A gripper's two carriages are kept even by a pinion between two round racks. Work is pushed up in front of them, and hands come near. The gear needs a shield. Positions are from the middle of the mounting block's front face, x right as the operator sees it from behind, y up, in mm.

- Mounting block: front face 100 × 30, with M6 threads at x ±38, y ±8.
- Pinion: in an opening 21 across at (0, 91), in a housing 35 wide whose front lies 0.5 behind the block's face.
- Racks: 10 mm bars along x, at y 78 and 104. The lower one always reaches out to the right, the upper one to the left. With the carriages closed, the free end of each stops 4 short of the bracket that holds the other.
- Stop bars begin at x ±50, fill y ±10 and stand 9 ahead of the block's face.
- Carriages come in to x ±178.
- The work stops 30 ahead of the block's face.
- Knocks of 200 N.
- 200 a year.

A single flat plate can shield the pinion and the racks beside it, because the gear lies just behind the block's face. It is laser-cut from 4 mm S235, coated, and held by four M6 screws; plate and heads together take 10 of the 30 mm before the work.

The lower part is 98 mm wide. The stop bars are 100 mm apart and stand 9 mm ahead of the block's face, so a plate of 100 mm, with its coating on top, wouldn't go in between them; this one has 1 mm on each side, less its coating. Above them an arm reaches out on each side: to x = 112 on the right over both racks, and to x = −100 on the left over the upper one. The top edge runs level at y = 117.

The left arm is the weakest place: 200 N at its end, 51 mm out, on a section 30 × 4 mm gives 128 MPa.

Beyond the two arms the racks run bare, and so do their free ends, upper right and lower left. The meshing point is covered, but a finger or a glove can also be drawn in where a rack's teeth run into the housing. At the upper right the upper rack runs in, at y 99 to 109, when the carriages open. A top edge that sloped down to an arm over the lower rack alone would end there at y = 95 and leave this place bare; the level edge stands 8 mm above the rack.

The free ends can crush a finger against the other rack's bracket, where only 4 mm are left. This plate can't reach so far out. So two-hand closing is asked of the designer of the controls: the carriages may close only while both hands are on the buttons, and must stop when either lets go. The gripper must not be used before that.

The part in CadQuery (millimetres):

```python
"""Front guard. About the middle of its block, x right and y up as seen from behind; z points back, and the face at z = 4 lies on the block."""

import cadquery as cq

CLEAR = {4: 4.5, 5: 5.5, 6: 6.6, 8: 9, 10: 11, 12: 13.5}            # ISO 273 medium
SIDES = (-1, 1)


def corners(w, h, x=0, y=0):
    return [(x + i * w / 2, y + j * h / 2) for i in SIDES for j in SIDES]


GUARD_SCREWS = corners(76, 16)

# The lower part goes in between the stop bars, at x = -50 and 50; the level top covers the upper rack where it runs into the housing
shape = [(-49, -17), (49, -17), (49, 60), (112, 60), (112, 117), (-100, 117), (-100, 87), (-49, 87)]
piece = (
    cq.Workplane("XY")
    .polyline(shape).close()
    .extrude(4)
    .edges("|Z").fillet(6)
    .faces(">Z").workplane(origin=(0, 0, 0))
    .pushPoints(GUARD_SCREWS)
    .hole(CLEAR[6])
)

result = piece
```
